- Six of these hold up the loose cooking plate of a table grill, and five of them the heater under it, whose ring is open at the sixth: 600,000 a year.
- Heights are from the deck spoke it stands on, radii from the grill's axis.
- Spoke: flat, 24 mm wide. Two 3 mm rivets on its centre line, at radius 123 and 133 mm.
- Plate: the underside of its rim is at 56.9 mm. A lip of inner radius 144.3 mm hangs round it and should be centred.
- Heater: a 6.5 mm tube, ring radius 110 mm, axis at 33.6 mm. Red hot, it grows 1.4 mm in radius. It is lowered in from above and must then stay down.
- A hoop of 4 mm wire, radius 145.5 mm at 43.6 mm, is to be joined to all six.
- Pans slide past on both sides, 7.8 mm from the spoke's centre line.
- Worst load: 30 N straight down on one tip.

At 600,000 a year a flat profile with one bend is the cheapest shape, so this is 1 mm DC01 steel from a progressive die, later plated black nickel.

The foot is 12 mm wide and takes both rivets. The upright stands at its edge, within 6 mm of the centre line, so passing pans clear it by 1.8 mm. With 30 N on the tip, 5.5 mm beside the rivets, the foot carries 165 N·mm over 20 mm of metal between holes: about 50 MPa, well below yield.

The tip is 5.5 mm wide and ends at radius 143.5 mm, which leaves the plate's lip about 0.7 mm of play. An arm reaches inward with a 10 mm notch for the heater, giving the tube about 1.8 mm each way for its 1.4 mm of growth. A 2 mm tab stands straight until the heater is in and is then bent over it, 0.3 mm clear.

A small lug on the back has a round seat that places the hoop for welding.

The model, in FreeCAD:

```python
"""Support, drawn with its tab bent over the heater; the die leaves the tab standing straight."""

import math
import FreeCAD as App
import Part
from FreeCAD import Vector

DECK_Z = 78
HEATER_Z = 114
PLATE_Z = 128
PLATE_T = 0.7
RIM_H = 10
LIP_Z = 6
RING_R = 147.5
RING_D, FINGER_GAP = 4, 8  # its wire, and the room for fingertips under the plate's lip
RING_AT, RING_Z = RING_R - RING_D / 2, PLATE_Z + LIP_Z - FINGER_GAP - RING_D / 2
DECK_T = 0.4
STAR_H = 2
PAN_Z = DECK_Z + DECK_T
HUB_Z = PAN_Z + STAR_H
HEATER_R = 110
TUBE_D = 6.5
SUPPORT_T, SUPPORT_Y, FOOT_END, FOOT_IN, SUPPORT_OUT, TIP_W = 1, -6, 6, 117, 143.5, 5.5
SHIELD_RIVET_AT = 123
FOOT_RIVET_AT = 133
RIVET_HOLE = 3.2
NOTCH_W, ARM_H, HORN_W, HORN_H, TAB_W, TAB_L, TAB_BEND = 10, 6, 4, 4.5, 2, 7.5, 1.5  # the notch lets the hot ring grow; a tab is folded over it
RING_LUG_R, RING_SEAT_D = 144.8, RING_D + 0.1  # a lug on its back seats the top ring
SUPPORT_H, SEAT_Z, RING_H = PLATE_Z + RIM_H - PLATE_T - HUB_Z, HEATER_Z - TUBE_D / 2 - HUB_Z, RING_Z - HUB_Z
NOTCH_IN, NOTCH_OUT, TAB_Z = HEATER_R - NOTCH_W / 2, HEATER_R + NOTCH_W / 2, SEAT_Z + TUBE_D + 0.3
ARM_IN, RING_SEAT = NOTCH_IN - HORN_W, (math.sqrt(RING_AT**2 - (SUPPORT_Y + SUPPORT_T / 2) ** 2), RING_H)
SUPPORT_ARM = [(FOOT_IN, SEAT_Z - ARM_H - 4, 4), (ARM_IN, SEAT_Z - ARM_H, 2), (ARM_IN, SEAT_Z + HORN_H, 1), (NOTCH_IN, SEAT_Z + HORN_H, 1),
               (NOTCH_IN, SEAT_Z, 2), (NOTCH_OUT, SEAT_Z, 2)]
SUPPORT_TAB = [(NOTCH_OUT, TAB_Z, TAB_BEND), (NOTCH_OUT - TAB_L, TAB_Z, 0.6), (NOTCH_OUT - TAB_L, TAB_Z + TAB_W, 0.6),
               (NOTCH_OUT + TAB_W, TAB_Z + TAB_W, TAB_BEND + TAB_W)]
SUPPORT_POST = [(NOTCH_OUT + TAB_W, SEAT_Z + 1, 1), (SUPPORT_OUT - 12, SEAT_Z + 1, 3), (SUPPORT_OUT - TIP_W, SUPPORT_H, 1.5)]
SUPPORT_BACK = [(SUPPORT_OUT, SUPPORT_H, 1), (SUPPORT_OUT, RING_H + 6, 1), (RING_LUG_R, RING_H + 4, 1), (RING_LUG_R, RING_H - 4, 1), (SUPPORT_OUT, RING_H - 6, 1)]

outline = [*SUPPORT_ARM, *SUPPORT_TAB, *SUPPORT_POST, *SUPPORT_BACK]

# the side view, each corner rounded to its own radius
foot_in, foot_out = Vector(FOOT_IN, 0, 0), Vector(SUPPORT_OUT, 0, 0)
profile = []
last = foot_in
for before, (x, z, radius), after in zip([(FOOT_IN, 0), *outline], outline, [*outline[1:], (SUPPORT_OUT, 0)]):
    corner = Vector(x, 0, z)
    a = (Vector(before[0], 0, before[1]) - corner).normalize()
    b = (Vector(after[0], 0, after[1]) - corner).normalize()
    half = a.getAngle(b) / 2
    reach = radius / math.tan(half)
    start, end = corner + a * reach, corner + b * reach
    middle = corner + (a + b).normalize() * (radius / math.sin(half) - radius)
    profile += [Part.makeLine(last, start), Part.Arc(start, middle, end).toShape()]
    last = end
profile += [Part.makeLine(last, foot_out), Part.makeLine(foot_out, foot_in)]
side = Part.Face(Part.Wire(profile)).translated(Vector(0, -2 * FOOT_END, 0)).extrude(Vector(0, 4 * FOOT_END, 0))

ring_seat = Part.makeCylinder(RING_SEAT_D / 2, 4 * FOOT_END, Vector(RING_SEAT[0], -2 * FOOT_END, RING_SEAT[1]), Vector(0, 1, 0))

# the bent sheet: a foot and an upright wall
bend_y, bend_z = SUPPORT_Y + 2 * SUPPORT_T, 2 * SUPPORT_T
outer, inner = 2 * SUPPORT_T * math.sqrt(0.5), SUPPORT_T * math.sqrt(0.5)
p1 = Vector(0, FOOT_END, 0)
p2 = Vector(0, bend_y, 0)
p3 = Vector(0, SUPPORT_Y, bend_z)
p4 = Vector(0, SUPPORT_Y, SUPPORT_H)
p5 = Vector(0, SUPPORT_Y + SUPPORT_T, SUPPORT_H)
p6 = Vector(0, SUPPORT_Y + SUPPORT_T, bend_z)
p7 = Vector(0, bend_y, SUPPORT_T)
p8 = Vector(0, FOOT_END, SUPPORT_T)
section = Part.Wire([
    Part.makeLine(p1, p2),
    Part.Arc(p2, Vector(0, bend_y - outer, bend_z - outer), p3).toShape(),
    Part.makeLine(p3, p4),
    Part.makeLine(p4, p5),
    Part.makeLine(p5, p6),
    Part.Arc(p6, Vector(0, bend_y - inner, bend_z - inner), p7).toShape(),
    Part.makeLine(p7, p8),
    Part.makeLine(p8, p1),
])
angle = Part.Face(section).extrude(Vector(RING_R, 0, 0))

support = angle.common(side).cut(ring_seat).removeSplitter()
foot_corners = [e for e in support.Edges if e.BoundBox.YMin > FOOT_END - 0.01 and e.BoundBox.XLength < 0.01]
support = support.makeFillet(2, foot_corners)
for x in (SHIELD_RIVET_AT, FOOT_RIVET_AT):
    support = support.cut(Part.makeCylinder(RIVET_HOLE / 2, 3 * SUPPORT_T, Vector(x, 0, -SUPPORT_T)))

result = support.removeSplitter()
Part.show(result)
```
